A sausage stuffer's meat container tilts back on two pins for filling. This part sits at one pin, on the inner face of a 2 mm sheet upright. It stops the container and strengthens the upright there. Measure from the pin's axis and the upright's inner face.

- The pin is an M10 screw that clamps this part to the upright. Its head is 16 mm across.
- Stuffing loads the head with 3.6 kN, 5.5 mm from the upright, and tries to bend the sheet.
- The container's bracket is a channel 38 mm wide, centred on the pin, and reaches 54 mm above it. Its outer face passes 4.5 mm from the upright, and its legs point away from the upright.
- The container must stop at 60 degrees from upright, with up to 150 N on this part.
- Washed down daily with the frame.
- Two per machine, 4,000 a year.

One bent piece does both jobs. I laser cut it from 3 mm 304 and give it a single bend. The plate is spot welded to the upright and clamped under the pin's head, so the sheet is 5 mm thick where the pin tries to bend it. It leaves 1.5 mm to the passing bracket.

The plate is 28 mm wide with a round end about an 11 mm hole. At the other end a lug turns up, its near face 46 mm from the pin. It stands 14 mm from the upright, so it reaches 9.5 mm behind the bracket's outer face and catches the leg.

The lug's upper corner is 48 mm from the pin, and the bracket's leg is 19 mm from it. They meet when the bracket leans 50 degrees from square to the plate, so the plate is welded on sloping 10 degrees down to the rear, which gives 60. The 150 N bends the lug at less than 40 MPa.

CAD program (FreeCAD, mm):

```python
"""Tilt rest. It stiffens the upright round a lower pin, and its lug stops the tilted cylinder. The origin is on the pin.."""

import FreeCAD as App
import Part
from FreeCAD import Vector

REST_T, REST_R, REST_W, REST_L, REST_H = 3, 3, 28, 46, 14  # the plate under a lower pin, and the place and height of its lug
M10_CLEAR = 11


def edge_at(shape, point):
    return min(shape.Edges, key=lambda e: e.CenterOfMass.distanceToPoint(point))


profile = Part.makePolygon([
    Vector(x, -REST_W / 2, z)
    for x, z in [
        (0, 0),
        (REST_L + REST_T, 0),
        (REST_L + REST_T, REST_H),
        (REST_L, REST_H),
        (REST_L, REST_T),
        (0, REST_T),
        (0, 0),
    ]
])
rest = Part.Face(profile).extrude(Vector(0, REST_W, 0))

# the bend, outside and inside
rest = rest.makeFillet(REST_R + REST_T, [edge_at(rest, Vector(REST_L + REST_T, 0, 0))])
rest = rest.makeFillet(REST_R, [edge_at(rest, Vector(REST_L, 0, REST_T))])

# the round end and the hole for the pin
rest = rest.fuse(Part.makeCylinder(REST_W / 2, REST_T))
rest = rest.cut(Part.makeCylinder(M10_CLEAR / 2, REST_T))

result = rest.removeSplitter()
Part.show(result)
```
